This rod carries a small air cylinder's force to the user's clevis: 490 N along the axis, plus 10 N sideways at the tip. All positions are from the tip.

- Clevis and lock nut: M10 × 1.25 male, 22 mm long.
- With the rod in, the wiper's edge is 30 mm from the tip, and the rod may overrun by 1 mm. With the rod out, the inner end of the bush is at 71 mm.
- Bush bore 10.03 mm; seal lips 9.6 mm when free. The rod is fitted through them with its piston end first.
- Piston: front face at 99 mm, with a socket 9 mm across and 4.5 mm deep, sealed by a 7 × 1 O-ring. An M5 screw reaches 8 mm into the rod and is tightened to 4 N m.

It slides at up to 800 mm/s and gets wet. 50,000 a year.

A sliding seal needs a hard, smooth, rust-proof surface, so the rod is C45 with hard chrome. It starts as centreless-ground 10 h7 bar, which always cleans up when ground to 9.93 mm. The chrome brings it to 9.97 mm, a 0.06 mm play in the bush.

The running surface begins 29 mm from the tip, so the wiper stays on it even at full overrun. At the other end the rod steps down to an 8.97 mm pilot that clears the seal's lips, and a 2 mm ramp leads them up. The pilot carries the O-ring in a 7.4 mm groove and is tapped M5, 10 mm deep. The screw clamps with about 4,000 N, which puts up to 171 MPa on the thin ring under that groove, about half of C45's yield.

Four flats, 8 mm across, sit just behind the M10 thread, so that a spanner can hold the rod against the 4 N m.

The part in FreeCAD (millimetres):

```python
"""Rod."""

import math

import FreeCAD as App
import Part
from FreeCAD import Vector

STROKE = 25
ROD_REACH = 44 + STROKE  # mounting shoulder to rod tip, rod out
LEAD = 0.3  # lead-in of bores and seats
DRILL_POINT = 118
COVER_LENGTH = 16
SPIGOT_LENGTH = 13
SPIGOT_END = COVER_LENGTH + SPIGOT_LENGTH
BOSS_LENGTH = 2
BUMPER_SEAT = SPIGOT_END - BOSS_LENGTH
BUMPER_THICK = 3
PISTON_Z = BUMPER_SEAT + BUMPER_THICK  # from the mounting shoulder, rod out
SOCKET_D, SOCKET_DEPTH = 9, 4.5  # takes the rod's pilot
SCREW_D = 5
ROD_SIZE = 10
CHROME_ROOM = 0.07  # 0.04 for the chrome and 0.03 of play
ROD_D = ROD_SIZE - CHROME_ROOM  # as ground; the chrome brings it to 10 f8
ROD_LENGTH = ROD_REACH + PISTON_Z + SOCKET_DEPTH
ROD_THREAD_LENGTH = 22
ROD_CHAMFER = 1
ROD_NECK_D, ROD_NECK_WIDTH = 7.9, 1.5  # thread relief
ROD_FLATS, ROD_FLAT_COUNT, ROD_FLAT_END, ROD_FLAT_RADIUS = 8, 4, 26.5, 2
ROD_LAND_D = 9.5  # over the corners of the flats
ROD_CONE_Z, ROD_CONE_LENGTH = 28, 1  # from the flats up to the running surface
PILOT_D = SOCKET_D - CHROME_ROOM  # with its groove, it passes clear of the lips of the rod seal
PILOT_Z = ROD_LENGTH - SOCKET_DEPTH
PILOT_RAMP = 2  # 14 degrees: leads seal and bush up onto the running surface
ROD_GROOVE_D, ROD_GROOVE_WIDTH = 7.4, 1.5
ROD_GROOVE_Z = ROD_LENGTH - 3
ROD_TAP_DRILL, ROD_TAP_DEPTH, ROD_DRILL_DEPTH = 4.2, 10, 13


def outline(points):
    """A half section through (diameter, z) points, on the XZ plane."""
    corners = [Vector(d / 2, 0, z) for d, z in points]
    return Part.Face(Part.makePolygon(corners + corners[:1]))


def band(inner_d, outer_d, z, width):
    """The half section of a plain ring or groove, from z upward."""
    return outline([(inner_d, z), (outer_d, z), (outer_d, z + width), (inner_d, z + width)])


def turned(section):
    """The solid of revolution of a half section about the Z axis."""
    return section.revolve(Vector(0, 0, 0), Vector(0, 0, 1), 360)


def point_length(d):
    """How far a twist drill's point runs ahead of its full diameter."""
    return d / 2 / math.tan(math.radians(DRILL_POINT / 2))


def rod_profile():
    """The outside of the rod, from its tip to the piston's end."""
    neck_end = ROD_THREAD_LENGTH + ROD_NECK_WIDTH
    return [
        (ROD_SIZE - 2 * ROD_CHAMFER, 0),
        (ROD_SIZE, ROD_CHAMFER),
        (ROD_SIZE, ROD_THREAD_LENGTH - (ROD_SIZE - ROD_NECK_D) / 2),
        (ROD_NECK_D, ROD_THREAD_LENGTH),
        (ROD_NECK_D, neck_end),
        (ROD_LAND_D, neck_end + (ROD_LAND_D - ROD_NECK_D) / 2),
        (ROD_LAND_D, ROD_CONE_Z),
        (ROD_D, ROD_CONE_Z + ROD_CONE_LENGTH),
        (ROD_D, PILOT_Z - PILOT_RAMP),
        (PILOT_D, PILOT_Z),
        (PILOT_D, ROD_LENGTH - LEAD),
        (PILOT_D - 2 * LEAD, ROD_LENGTH),
    ]


rod = turned(outline([(0, 0), *rod_profile(), (0, ROD_LENGTH)]))
rod = rod.cut(turned(band(ROD_GROOVE_D, ROD_SIZE + 1, ROD_GROOVE_Z, ROD_GROOVE_WIDTH)))

# Four spanner flats that run out in a radius
start = ROD_THREAD_LENGTH + ROD_NECK_WIDTH
inner = ROD_FLATS / 2
middle = inner + ROD_FLAT_RADIUS
outer = inner + 2 * ROD_FLAT_RADIUS
y = -ROD_SIZE / 2
slot = Part.Wire([
    Part.LineSegment(Vector(inner, y, start), Vector(inner, y, ROD_FLAT_END)).toShape(),
    Part.Arc(
        Vector(inner, y, ROD_FLAT_END),
        Vector(middle, y, ROD_FLAT_END + ROD_FLAT_RADIUS),
        Vector(outer, y, ROD_FLAT_END),
    ).toShape(),
    Part.LineSegment(Vector(outer, y, ROD_FLAT_END), Vector(outer, y, start)).toShape(),
    Part.Arc(
        Vector(outer, y, start),
        Vector(middle, y, start - ROD_FLAT_RADIUS),
        Vector(inner, y, start),
    ).toShape(),
])
cutter = Part.Face(slot).extrude(Vector(0, ROD_SIZE, 0))
for k in range(ROD_FLAT_COUNT):
    rod = rod.cut(cutter.rotated(Vector(0, 0, 0), Vector(0, 0, 1), k * 360 / ROD_FLAT_COUNT))

# Tapped for the piston screw
hole = [
    (0, ROD_LENGTH),
    (SCREW_D + 2 * LEAD, ROD_LENGTH),
    (SCREW_D, ROD_LENGTH - LEAD),
    (SCREW_D, ROD_LENGTH - ROD_TAP_DEPTH),
    (ROD_TAP_DRILL, ROD_LENGTH - ROD_TAP_DEPTH),
    (ROD_TAP_DRILL, ROD_LENGTH - ROD_DRILL_DEPTH),
    (0, ROD_LENGTH - ROD_DRILL_DEPTH - point_length(ROD_TAP_DRILL)),
]
rod = rod.cut(turned(outline(hole)))

result = rod.removeSplitter()
Part.show(result)
```
